Each side brush of a robot vacuum cleaner is driven through three spur stages. You design the gears between motor and output: two in each drive, two drives in each robot, 800,000 a year in all.

Motor and output share one axis. Two fixed 2 mm steel pins stand 11.45 mm from it and from each other. Heights count from the first pin's lower thrust face.
- First pin: 7.3 mm between thrust faces, from 0. This gear drives the output wheel, 36 teeth, which lies from −0.1 to 3.5.
- Second pin: 7.3 mm, from 3.8. This gear is driven by the motor's pinion, 10 teeth, from 7.6 to 11.4, and drives the first gear.
- Teeth: module 0.5, 20°, profile shift +0.4 on pinions and −0.4 on wheels.

The motor stalls at 4 mN m and runs at 7,000 rpm. The case is greased and closed; total reduction should be about 47.

Three equal stages of 3.6 give 46.7, and then one gear fits both pins. That means one mould for all 800,000.

It is a wheel of 36 teeth, 3 mm wide, with a pinion of 10 teeth, 4 mm long, in one acetal moulding. The total of 7 mm leaves 0.3 mm of end play. On the first pin the wheel starts about 0.6 mm above the output wheel, so the two pass over each other.

The first pin's pinion is loaded most. At stall it carries 4 x 3.6 x 3.6 = 52 mN m, or 21 N at its 2.5 mm pitch radius. Over 3.4 mm of contact, with a form factor of 0.4, that is about 30 MPa. This leaves out the notch at the root, and from sharp corners acetal cracks. So all teeth, on wheel and pinion, have a root radius of 0.1 mm. Even so the notch raises the stress by about half, to some 45 MPa at stall; acetal yields at about 65. The mating tips stop 0.07 mm short of the pinion's root and 0.12 mm short of the wheel's, and clear the radii.

Ten teeth would be undercut without a shift of about (17 − 10) / 17 = 0.41, which the given 0.4 nearly supplies. The 2.1 mm bore runs freely on the pin and leaves 1 mm of wall under the teeth.

The two gears mesh acetal on acetal, so wear needs a life test.

The part in CadQuery (millimetres):

```python
"""Brush gear, drawn upside down: z = 0 is the wheel's outer face, which lies uppermost on both pins."""

import math
import cadquery as cq

LEAD_IN = 0.3
PIN = 2  # the fixed steel pins
SHIFT = 0.4  # profile shift: plus on pinions, minus on wheels
TOOTH_ROOT_R = 0.1  # acetal cracks from sharp roots
BRUSH_STAGE = (0.5, 10, 36)  # three times: 46.7:1
BRUSH_PLAY = 0.1


def polar(r, angle):
    return r * math.cos(math.radians(angle)), r * math.sin(math.radians(angle))


def teeth(module, count, shift, z0, z1):
    """An involute spur gear, 20 degrees, with a tooth on +x and a tenth of a module of backlash."""
    pitch, pressure = module * count / 2, math.radians(20)
    base, root, tip = pitch * math.cos(pressure), pitch - module * (1.25 - shift), pitch + module * (1 + shift - 0.1 * (shift > 0))
    thickness = module * (math.pi / 2 + 2 * shift * math.tan(pressure) - 0.1)

    def involute(r):
        angle = math.acos(min(base / r, 1))
        return math.tan(angle) - angle

    def half(r):
        return math.degrees(thickness / 2 / pitch + involute(pitch) - involute(r))

    flank = (base + tip) / 2
    profile = cq.Workplane("XY", origin=(0, 0, z0)).moveTo(*polar(root, -half(base)))
    for middle in (360 * k / count for k in range(count)):
        profile = (
            profile.lineTo(*polar(base, middle - half(base)))
            .threePointArc(polar(flank, middle - half(flank)), polar(tip, middle - half(tip)))
            .lineTo(*polar(tip, middle + half(tip)))
            .threePointArc(polar(flank, middle + half(flank)), polar(base, middle + half(base)))
            .lineTo(*polar(root, middle + half(base)))
            .lineTo(*polar(root, middle + 360 / count - half(base)))
        )
    return (
        profile.close()
        .extrude(z1 - z0)
        .edges("|Z")
        .filter(lambda e: math.hypot(e.Center().x, e.Center().y) < root + 0.01)
        .fillet(TOOTH_ROOT_R)
    )


module, pinion_count, wheel_count = BRUSH_STAGE
wheel_w = 3
length = 7
bore = PIN + BRUSH_PLAY

wheel = teeth(module, wheel_count, -SHIFT, 0, wheel_w)
pinion = teeth(module, pinion_count, SHIFT, wheel_w, length)

# the bore has a lead-in at the mouth
result = (
    wheel.union(pinion)
    .faces("<Z")
    .workplane(origin=(0, 0, 0))
    .cskHole(bore, bore + 2 * LEAD_IN, 90)
)
```
